A small desk figure has a round opening in the bottom of its gloss white body, and this piece closes it as a belly that should stand out from the white. The opening is 48.6 mm across in a 1.8 mm wall, with a flat face round it out to 52 mm; ribs inside the body start 2.1 mm above that face. Below, the ends of two hip screws come within 23 mm of the opening's axis, 15 mm under the face. It carries no load beyond handling, stays indoors, and 50 are needed a year.

Nothing loads this piece, so looks and fit decide it. It is sintered from natural PA12 and left unpainted: in a 1.5 mm wall the nylon is milky, which sets it off from the painted body.

The outside is a spherical cap, 52 mm across to match the flat face and 16 mm deep. It has already curved well in toward the axis at the level of the hip screws, so it clears them. A 48 mm spigot drops into the 48.6 mm opening with 0.3 mm a side for glue. The spigot is 1.8 mm high, level with the inside of the body's wall, so it stays under the ribs. A 2 mm wide ring round the spigot takes the rest of the glue and hides the joint. The top is open, so loose powder falls out.

The part in OpenSCAD (millimetres):

```openscad
// Belly dome. Its origin lies in the face that is glued to the body.

$fn = 128;

WALL = 1.8;  // of the body, and so the spigot's height
LEAD_IN = 0.4;
BOWL_FLAT_R = 26;
DOME_H = 16;
DOME_SPIGOT_R = 24;
DOME_WALL = 1.5;
DOME_R = (pow(BOWL_FLAT_R, 2) + pow(DOME_H, 2)) / (2 * DOME_H);
DOME_BORE_R = DOME_SPIGOT_R - DOME_WALL;

ARC_STEPS = 32;

// Points on a sphere's profile, with angles measured from the dome's lowest point
function dome_arc(r, from, to) = [
    for (i = [0:ARC_STEPS])
        let (a = from + (to - from) * i / ARC_STEPS)
        [r * sin(a), DOME_R - DOME_H - r * cos(a)]
];

module dome() {
    inner_r = DOME_R - DOME_WALL;
    rotate_extrude()
        polygon(concat(
            dome_arc(DOME_R, 0, asin(BOWL_FLAT_R / DOME_R)),
            [
                [DOME_SPIGOT_R, 0],
                [DOME_SPIGOT_R, WALL - LEAD_IN],
                [DOME_SPIGOT_R - LEAD_IN, WALL],
                [DOME_BORE_R, WALL]
            ],  // spigot
            dome_arc(inner_r, asin(DOME_BORE_R / inner_r), 0)
        ));
}

dome();
```
